An inductive switch on a router's carriage has to notice when the upright ram runs past either end of its travel. The ram needs a target for it at each end.

- The ram's back plate is 22 mm thick. The target is fixed to the plate's left edge.
- The switch looks toward the ram. Its face lies 44 mm behind the plate's rear surface, with its axis 30 mm outside the edge. The head is 40 mm square and senses steel up to 20 mm away.
- Target and switch must never touch.
- The ram can run 20 mm past its travel before it meets a rubber buffer. The target's leading edge is then 2 mm short of the switch's axis, and the signal must hold while the buffer gives.
- No load but its own weight. Workshop dust.
- 80 a year.

An inductive switch needs only steel in the right place, so this is a plain block of S235, laser-cut from 20 mm plate and welded to the ram's edge.

It stands out 50 mm from the edge. The switch's head covers 10 to 50 mm, so the target spans its full width. It reaches 36 mm behind the plate, which leaves 8 mm to the switch: well inside the 20 mm range, and enough that the two cannot touch. In that direction the block is 54 mm long, and 18 mm of it lies against the plate's edge for the weld.

The 20 mm thickness lies along the travel. When the ram meets its buffer, the block covers the stretch from 2 to 22 mm before the switch's axis. As the rubber gives, it moves further over the head instead of past it, and the signal holds.

CAD program (CadQuery, mm):

```python
"""Trip dog. The plate's left edge is x = 0 and its rear surface y = 172; the switch lies toward +y, and the ram travels along z."""

import cadquery as cq

SEAT_STOCK = 3  # milled off the rear of the ram's 25 mm back plate after welding
PLATE = 20
THICK = 25
RAM_TUBE = (200, 300, 6)
RAM_FRONT = RAM_TUBE[1] / 2
RAM_PLATE_T = THICK - SEAT_STOCK
RAM_BACK = RAM_FRONT + RAM_PLATE_T

dog = (
    cq.Workplane("XY", origin=(-50, RAM_FRONT + 4, 0))
    .box(50, RAM_BACK + 36 - (RAM_FRONT + 4), PLATE, centered=(False, False, True))
)

result = dog
```
